This is the axle of a power arm's shoulder joint, fast in a 12 mm beam and turning in two ball bearings, 15 × 32 × 9 mm. From the beam's middle, the bearings' outer faces lie 30 mm to each side, with spacers filling the gaps between beam and inner rings; the whole stack must be drawn tight from the inner end, where a 20 mm cap with an M6 screw is fitted. The beam loads it with up to 5 kN when the arm is forced against its stop, the joint swings slowly through 90° indoors, and two are made a year.

Bearings and beam ask for 15 mm throughout, so one ground diameter serves all three seats and the pin slides in from one side. I turn it from 42CrMo4 tempered to 30 HRC and grind it.

The worst bending is in the middle, between bearings whose centres lie 25.5 mm out: 2,500 N × 22.5 mm = 56 N m. On a 15 mm section that is 170 MPa, a fraction of the steel's yield, so the pin needs no hardened skin; it does not slide in its seats anyway.

A head of 20 mm, 4 mm thick, bears on the outer bearing's inner ring. The shank is 59.5 mm long, half a millimetre less than the stack, so the cap at the other end clamps the rings and spacers and not the pin. Its M6 thread is 13 mm deep. A half-millimetre lead-in at the inner end helps it through the reamed beam without scoring.

The part in OpenSCAD (millimetres):

```openscad
// Flexion pin.

$fn = 96;

PITCH = 1;  // M6
BEARING_BORE = 15;
LEAD_IN = 0.5;

YOKE_W = 40;
PLATE_T = 10;
PIN_HEAD_D = 20;
PIN_HEAD_T = 4;

CHEEK_OUT = YOKE_W / 2 + PLATE_T;
TAP_D = 6;
TAP_DEPTH = 13;
eps = 0.5;

// A blind tapped hole, up from its mouth, drilled on by three pitches.
module tapped_hole(d, depth, pitch) {
    translate([0, 0, -eps])
        cylinder(d = d, h = depth + eps);
    cylinder(d = d - pitch, h = depth + 3 * pitch);
}

// The pin from z = low to its head, with lead-ins at both ends.
module flexion_pin() {
    low = LEAD_IN - CHEEK_OUT;
    top = CHEEK_OUT + PIN_HEAD_T;
    r = BEARING_BORE / 2;
    head_r = PIN_HEAD_D / 2;

    difference() {
        rotate_extrude()
            polygon([
                [0, low],
                [r - LEAD_IN, low],
                [r, low + LEAD_IN],
                [r, CHEEK_OUT],
                [head_r, CHEEK_OUT],
                [head_r, top - LEAD_IN],
                [head_r - LEAD_IN, top],
                [0, top]
            ]);
        translate([0, 0, low])
            tapped_hole(TAP_D, TAP_DEPTH, PITCH);
    }
}

flexion_pin();
```
